Job: one of the two end barrels of a locket's hinge. It is fixed to the lid, holds the hinge pin and finishes the hinge's visible end. 40,000 are needed a year.

Measured along the hinge axis from the middle of the hinge:
- The centre barrel, on the other half, ends at x = 1.70. It must not rub hard, yet lid end play may be 0.15 mm at most.
- The shoulder beside the hinge ends on a line through x = 4.6 on the axis, 35 degrees from square, longer toward the body. That line is at its foot, 0.4 mm above the axis; from there up, its end leans back 20 degrees. This part should end flush with it.
- It lies in a 1.65 mm groove about the axis, against a plate edge 0.75 mm from the axis, and is torch soldered there.
- The pin is 0.7 mm wire. Its end can be spread to 1.2 mm, and must then be held endways and central. Inside this part it has to bend sideways by about 0.04 mm, as it is the catch's spring. Pin and bore each get 5 µm of silver.
- Silver look, no nickel.

Drawn tube gives the round outside and the bore in one, so the part is sawn from 1.5 mm brass C260 and silver plated. It touches the plate's edge and leaves a 0.075 mm solder gap in the groove.

The inner end is square and starts at x = 1.75, 0.05 mm from the centre barrel. The outer end is mitred at 35 degrees through x = 4.6, flush with the shoulder's foot. It does not follow the shoulder's lean, so at the top of the groove it stands 0.15 mm proud and misses the brief. Filing it flush would cut into the countersink, so the shoulder must change: its lean has to start at the top of the groove, 0.825 mm above the axis, not at its foot.

The bore is deliberately loose. At 0.8 mm it leaves 0.05 mm each side of the pin, or 0.04 after plating, which is the room the pin needs to bend. A close bore would clamp it and stiffen the catch.

Something else must then centre the pin. A 90 degree countersink, 1.2 mm wide and square to the mitred face, takes the spread end, centres it and stops it from sliding. It leaves 0.15 mm of wall at its thinnest, so the riveting has to be light.

The part in OpenSCAD (millimetres):

```openscad
// Outer knuckle.

$fn = 96;

GAP = 0.05;  // running clearance to the centre barrel
HINGE_L = 9.2;
TUBE_D = 1.5;
MIDDLE_L = 3.4;
MITRE = 35;
OUTER_X = MIDDLE_L / 2 + GAP;
OUTER_BORE = 0.8;  // room for the pin to bend: with the two halves, it is the spring of the catch
RIVET_D = 1.2;  // the heads fill their countersinks, and centre the pin in the outer knuckles
eps = 0.01;

// Puts children on the bevel, with z pointing out of the knuckle.
module mitre_plane() {
    translate([HINGE_L / 2, 0, 0])
        rotate([0, 90, -MITRE])
            children();
}

// The cone of the pin's spread end, square to the bevel.
module rivet_head() {
    mitre_plane()
        translate([0, 0, -RIVET_D / 2])
            cylinder(h = RIVET_D / 2 + eps, r1 = 0, r2 = RIVET_D / 2 + eps);
}

module beyond_mitre() {
    mitre_plane()
        translate([-HINGE_L / 2, -HINGE_L / 2, 0])
            cube([HINGE_L, HINGE_L, HINGE_L / 2]);
}

module outer_knuckle() {
    difference() {
        translate([OUTER_X, 0, 0])
            rotate([90, 0, 90])
                linear_extrude(HINGE_L / 2)
                    difference() {
                        circle(d = TUBE_D);
                        circle(d = OUTER_BORE);
                    }
        beyond_mitre();
        rivet_head();
    }
}

outer_knuckle();
```
